At the bottom of a glass engraver's bed, this cross piece joins two 100 mm square legs, centred 1,070 mm either side of its middle, and passes up to 4.1 kN from each to M20 levelling feet at ±990 mm; the feet's plates lie 50 mm below the legs, and their studs may rise 25 mm past the plates. From the same middle, M4 screws hold floor sheets below at 0 and ±700 mm, and drawer runners and shelves above at -889.7, -140.3, 560 and 860 mm, always in pairs 25 mm off the centre line; others hold end panels and an electrical panel on both sides at ±360, ±1,060 and 778 mm, at mid-height. Four of these pieces stand in a row, 1,200 mm apart, and 40 mm square tubes run from one to the next, welded to their sides at ±1,070 mm, also at mid-height. The workshop has glass dust and cleaning fluid, and 120 are needed a year.

The sill spreads the legs' load to feet that stand 80 mm further in, and gives sheet parts something to screw to. I take S235 tube, 100 x 50 x 4 mm, sawn to 2,240 mm, so that its ends are flush with the legs' outer faces and its width matches theirs.

Each leg bends it with 4,100 x 80 = 328,000 N mm. At the 22 mm foot hole, the weakest place, the section modulus is about 15,100 mm³, which gives 22 MPa. That is low for S235.

The 4 mm wall is chosen for the M4 screws: it gives them one diameter of thread, so no nuts are needed inside a closed tube. The foot holes go through the lower wall only, and the studs end inside. The threaded holes are made after the sill is welded in, so that they match the sheet parts despite the frame's distortion. At ±1,060 mm only the outer sides of the first and last sill get them: the other holes drawn there lie under the ends of the 40 mm tubes, where no drill reaches and no screw is needed. Bare S235 would rust from the cleaning fluid, so the frame is then painted, with the threads plugged.

The part in build123d (millimetres):

```python
"""Sill."""

from build123d import *

FRAME_W = 2240
TUBE = 100
TUBE_WALL = 4
COVER_M = 4  # thread of the screws that hold sheet to the frame: one diameter of it stands in the wall
SILL_Z = 160
SILL_H = 50
LEG_H = 445
SILL_TOP = SILL_Z + SILL_H
CROSS_Z = SILL_TOP + LEG_H + TUBE / 2
FOOT_X = 990
FASCIA_SCREW_X = [-1060, -360, 360, 1060]
DRAWER_AT = (-515, 480)
DRAWER = (680, 450, 150)
SLIDE = (12.7, 450, 45)
RUNNER_X = [DRAWER_AT[0] + s * (DRAWER[0] / 2 + SLIDE[0]) for s in (-1, 1)]
RUNNER_SCREW_X = [x + s * 22 for s, x in zip((-1, 1), RUNNER_X)]
SILL_SCREW_Y = 25  # the M4 holes in the top and the underside stand this far to each side of the sill's middle
FLOOR_SCREW_X = (-700, 0, 700)
PANEL_X = 800
PANEL_SCREWS = [(PANEL_X - 22, z) for z in (SILL_Z + SILL_H / 2, CROSS_Z - 25)]
CABLE_TRAY_X = (540, 740)
SHELF_SCREW_X = (CABLE_TRAY_X[0] + 20, 860)
CLEAR = {3: 3.4, 4: 4.5, 5: 5.5, 6: 6.6, 8: 9, 10: 11, 12: 13.5, 16: 17.5, 20: 22}
WAYS = {"+X": (1, 0, 0), "-X": (-1, 0, 0), "+Y": (0, 1, 0), "-Y": (0, -1, 0), "+Z": (0, 0, 1), "-Z": (0, 0, -1)}
DOWN = (Align.CENTER, Align.CENTER, Align.MAX)
CUT = Mode.SUBTRACT


def frame(origin, z, x=None):
    """A place whose z axis, and x axis if given, point the named ways."""
    return Plane(origin, WAYS[x or ("+Y" if z[1] == "X" else "+X")], WAYS[z]).location


def on(way, level, points=((0, 0),)):
    """Places on the face that looks this way; the points give the two other coordinates, in x, y, z order."""
    k = "XYZ".index(way[1])
    return [frame((*p[:k], level, *p[k:]), way) for p in points]


def about(middle, size):
    return middle - size / 2, middle + size / 2


def holes(places, d, depth):
    with Locations(places):
        Cylinder(d / 2, depth, align=DOWN, mode=CUT)


def outline(points, r=0):
    with BuildSketch() as shape:
        Polygon(*points, align=None)
        if r:
            fillet(shape.vertices(), r)
    return shape.sketch


def rounded(x, y, r):
    x, y = (s if isinstance(s, tuple) else about(0, s) for s in (x, y))
    return outline([(x[0], y[0]), (x[1], y[0]), (x[1], y[1]), (x[0], y[1])], r)


def sweep_along(section, axis, span, mode=Mode.ADD):
    """Extrudes a section, drawn in the two other coordinates, over a span of the axis."""
    plane = {"X": Plane.YZ.offset(span[0]), "Y": Plane.XZ.offset(-span[0]), "Z": Plane.XY.offset(span[0])}[axis]
    extrude(plane * section, amount=span[1] - span[0], dir=WAYS["+" + axis], mode=mode)


def tube(section, length, axis):
    """Hollow section, centred; section is the two outer sizes and the wall."""
    w, h, wall = section
    sweep_along(rounded(w, h, 1.5 * wall), axis, about(0, length))
    sweep_along(rounded(w - 2 * wall, h - 2 * wall, 0.5 * wall), axis, about(0, length), CUT)


with BuildPart() as sill:
    tube((TUBE, SILL_H, TUBE_WALL), FRAME_W, "X")
    holes(on("-Z", -SILL_H / 2, [(-FOOT_X, 0), (FOOT_X, 0)]), CLEAR[20], TUBE_WALL)
    holes(on("-Z", -SILL_H / 2, [(x, s * SILL_SCREW_Y) for x in FLOOR_SCREW_X for s in (-1, 1)]), COVER_M, TUBE_WALL)
    for way, y in (("-Y", -TUBE / 2), ("+Y", TUBE / 2)):
        holes(on(way, y, [(x, 0) for x in (*FASCIA_SCREW_X, PANEL_SCREWS[0][0])]), COVER_M, TUBE_WALL)
    holes(on("+Z", SILL_H / 2, [(x, s * SILL_SCREW_Y) for x in (*RUNNER_SCREW_X, *SHELF_SCREW_X) for s in (-1, 1)]), COVER_M, TUBE_WALL)

result = sill.part
```
